- Driven wheel of a 400 g indoor robot car; two a car, 12,000 a year.
- Datum: end of the motor shaft, outward positive; the axis is 21 mm above the floor.
- Shaft: 5.4 mm diameter, 3.7 mm across two flats that start at −7.3 mm; a 1.7 mm hole, 8 mm deep, in its end. Round the shaft, the gearbox ends at −8 mm.
- The deck's edge reaches +1.5 mm, above the axis.
- A 29 mm trim disc, outer face at +21.7 mm, clips in by three 1 mm catches, each 16° wide. They hook 5.4 mm behind that face.
- A loose centre cap has a 4.6 × 4 mm stem and ears 7.2 × 1.2 × 1 mm, tops at +20.3 mm.
- Loads: 0.08 N m stalled; 23 N radial when someone presses on the car.
- Must come off with a screwdriver.

The flats carry the torque, and one screw holds the wheel on. The hub reaches inward past the tyre, so that its socket covers 7.1 mm of the flats. The socket tapers to about 0.03 mm play at its floor: it slips on easily and ends snug. A 2.2 mm screw through the 1.4 mm floor draws the hub onto the shaft's end.

The wheel is moulded in ABS, which is stiff and cheap. The tyre is a hollow shell about 1.5 mm thick, joined to the hub by a 1.4 mm web with six ribs, so no section is heavy. Twenty lugs bring it to 42 mm across; they are as hard as the rest, so grip is modest.

The tyre starts 3.1 mm outside the shaft's end and clears the deck by 1.6 mm. Three slots in the web take the disc's catches, and a groove across the hub takes the cap's ears. The bore behind the cap lets the screwdriver through.

The model, in CadQuery:

```python
"""Front wheel. z runs outward from the tyre's inner edge; the motor shaft's end is at z = -3.1."""

import math
import cadquery as cq

TAPPER_HOLE = 2.4
DRAFT, BORE_DRAFT = 1, 0.55
RUN_PLAY = 0.2
SLIP_PLAY = 0.1
WHEEL_R = 21
WHEEL_Y = 40.6
WHEEL_WIDE = 18.6
TYRE_R, TYRE_INNER_R, TYRE_PARTING = 20.3, 18.8, 12.5
LUGS, LUG_WIDE, LUG_TOP, BLOCK_WIDE, BLOCK_FROM = 20, 3.4, 17.5, 4.8, 9.5
TREAD_RIBS, TREAD_RIB_FROM, TREAD_RIB_TO = 80, 5.5, 8.5
WEB_Z, WEB, WHEEL_RIBS = 13.2, 1.4, 6
FACE_R = 14.6
CATCHES = 3
CATCH_TURN = 90
CATCH_ARC = 16
BARB = 0.6
SKIRT_R = FACE_R - RUN_PLAY / 2
HUB_D = 8
HUB_TOP = 17.2
FRONT_HUB = 10.2
HUB_BORE = 4.8
CAP_STEM = 4
EARS = (7.2, 1.2, 1)
BOX_Y = 19.1
SHAFT_D = 5.4
SHAFT_FLATS = 3.7
SHAFT_END = 18.4
HUB_FLOOR = BOX_Y + SHAFT_END + WEB - WHEEL_Y


def flatted(diameter, flats, z, depth, taper):
    """A tapered round plug with two flats, square to y."""
    plane = cq.Workplane("XY", origin=(0, 0, z))
    flat = plane.rect(diameter + 1, flats).extrude(depth, taper=taper)
    return cq.Workplane("XY", origin=(0, 0, z)).circle(diameter / 2).extrude(depth, taper=taper).intersect(flat)


def revolved(points, arc=360):
    """A half section (r, z) revolved about z."""
    return cq.Workplane("XZ").polyline(points).close().revolve(arc, (0, 0, 0), (0, 1, 0))


def drafted(diameter, z0, z1, sized_at=None):
    """A moulded bore or journal that narrows from z0 to z1. It has its diameter at z1, or at sized_at."""
    sized_at = z1 if sized_at is None else sized_at
    slope = math.copysign(math.tan(math.radians(BORE_DRAFT)), z0 - z1)
    return revolved([(0, z0), *[(diameter / 2 + slope * (z - sized_at), z) for z in (z0, z1)], (0, z1)])


def wheel_body(hub_from):
    """The hollow tyre with its web, ribs and a solid hub."""
    floor, lean = WEB_Z + WEB, math.tan(math.radians(DRAFT))
    body = (
        cq.Workplane("XZ")
        .moveTo(TYRE_R - 0.7, 0)
        .radiusArc((TYRE_R - 0.1, 1), -1.2)
        .lineTo(TYRE_R, TREAD_RIB_TO)
        .lineTo(TYRE_R + 0.3, TREAD_RIB_TO)
        .lineTo(TYRE_R + 0.35, TYRE_PARTING)
        .radiusArc((FACE_R + 2.2, 16.7), -4.6)
        .lineTo(FACE_R + 1.7, 16.7)
        .lineTo(FACE_R + 1.5, WHEEL_WIDE - 0.6)
        .lineTo(FACE_R + BARB, WHEEL_WIDE - 0.6)
        .lineTo(FACE_R + 0.5, HUB_TOP)
        .lineTo(FACE_R + 0.05, HUB_TOP - 0.5)
        .lineTo(FACE_R, floor)
        .lineTo(HUB_D / 2, floor)
        .lineTo(HUB_D / 2 - 0.2, HUB_TOP)
        .lineTo(0, HUB_TOP)
        .lineTo(0, hub_from)
        .lineTo(HUB_D / 2 - (WEB_Z - hub_from) * lean * 0.6, hub_from)
        .lineTo(HUB_D / 2, WEB_Z)
        .lineTo(FACE_R + 1.3, WEB_Z)
        .lineTo(FACE_R + 1.6, 15)
        .lineTo(FACE_R + 2.2, 15)
        .radiusArc((TYRE_INNER_R - 0.15, TYRE_PARTING), 3)
        .lineTo(TYRE_INNER_R, 0)
        .close()
        .revolve(360, (0, 0, 0), (0, 1, 0))
    )
    # Slots in the web for the face's catches
    r0, r1 = SKIRT_R - 1.9, SKIRT_R + 0.05
    arc = CATCH_ARC + 2
    slot = revolved([(r0, WEB_Z - 1), (r1, WEB_Z - 1), (r1, floor + 1), (r0, floor + 1)], arc)
    for k in range(CATCHES):
        body = body.cut(slot.rotate((0, 0, 0), (0, 0, 1), CATCH_TURN + 360 * k / CATCHES - arc / 2))
    # Ribs under the web, from the hub outward
    ribs = (
        cq.Workplane("XY", origin=(0, 0, WEB_Z))
        .polarArray((FACE_R + HUB_D / 2) / 2, 0, 360, WHEEL_RIBS)
        .rect(FACE_R - HUB_D / 2 + 1, 1.1)
        .extrude(-3, taper=DRAFT)
    )
    ears = cq.Workplane("XY", origin=(0, 0, HUB_TOP - EARS[2])).box(
        HUB_D + 1, EARS[1] + RUN_PLAY, EARS[2], centered=(True, True, False)
    )
    return body.union(ribs).cut(ears)  # takes the ears of the cap


def tread_pitch():
    """One shoulder lug, the low block behind it and its share of the ribbed band."""
    shoulder = TYRE_PARTING + 2.7
    lug = (
        cq.Workplane("XY", origin=(WHEEL_R - 0.9, 0, TYRE_PARTING))
        .rect(1.8, LUG_WIDE)
        .extrude(shoulder - TYRE_PARTING, taper=DRAFT)
    )
    lug_top = (
        cq.Workplane("XY", origin=(WHEEL_R - 1.65, 0, shoulder - 0.1))
        .rect(3, LUG_WIDE - 0.3)
        .extrude(LUG_TOP - shoulder + 0.1, taper=8)
    )
    block = (
        cq.Workplane("XY", origin=(WHEEL_R - 0.7, 0, TYRE_PARTING))
        .rect(1.4, BLOCK_WIDE)
        .extrude(BLOCK_FROM - TYRE_PARTING, taper=DRAFT)
    )
    ribs = (
        cq.Workplane("XY", origin=(0, 0, TREAD_RIB_TO))
        .polarArray(TYRE_R, 0, 360 / TREAD_RIBS, TREAD_RIBS // LUGS, fill=False)
        .rect(0.5, 0.8)
        .extrude(TREAD_RIB_FROM - TREAD_RIB_TO, taper=DRAFT)
    )
    return lug.union(lug_top).union(block).union(ribs)


socket = FRONT_HUB + HUB_FLOOR - WEB
mouth_play = SLIP_PLAY + socket * math.tan(math.radians(BORE_DRAFT))
wheel = wheel_body(-FRONT_HUB).cut(drafted(HUB_BORE, HUB_TOP, HUB_FLOOR, HUB_TOP - CAP_STEM))
# The TT shaft slips in, and its flats drive the wheel
for play, depth, taper in ((mouth_play, socket, BORE_DRAFT), (mouth_play + 0.6, 0.3, 45)):
    wheel = wheel.cut(flatted(SHAFT_D + play, SHAFT_FLATS + play, -FRONT_HUB, depth, taper))
# a screw draws the hub's floor onto the shaft's end
wheel = wheel.cut(
    cq.Workplane("XY", origin=(0, 0, -FRONT_HUB)).circle(TAPPER_HOLE / 2).extrude(FRONT_HUB + HUB_TOP)
)
tread = tread_pitch().val()
wheel = wheel.union(cq.Workplane("XY").polarArray(0, 0, 360, LUGS).eachpoint(lambda loc: tread.moved(loc)))

result = wheel
```
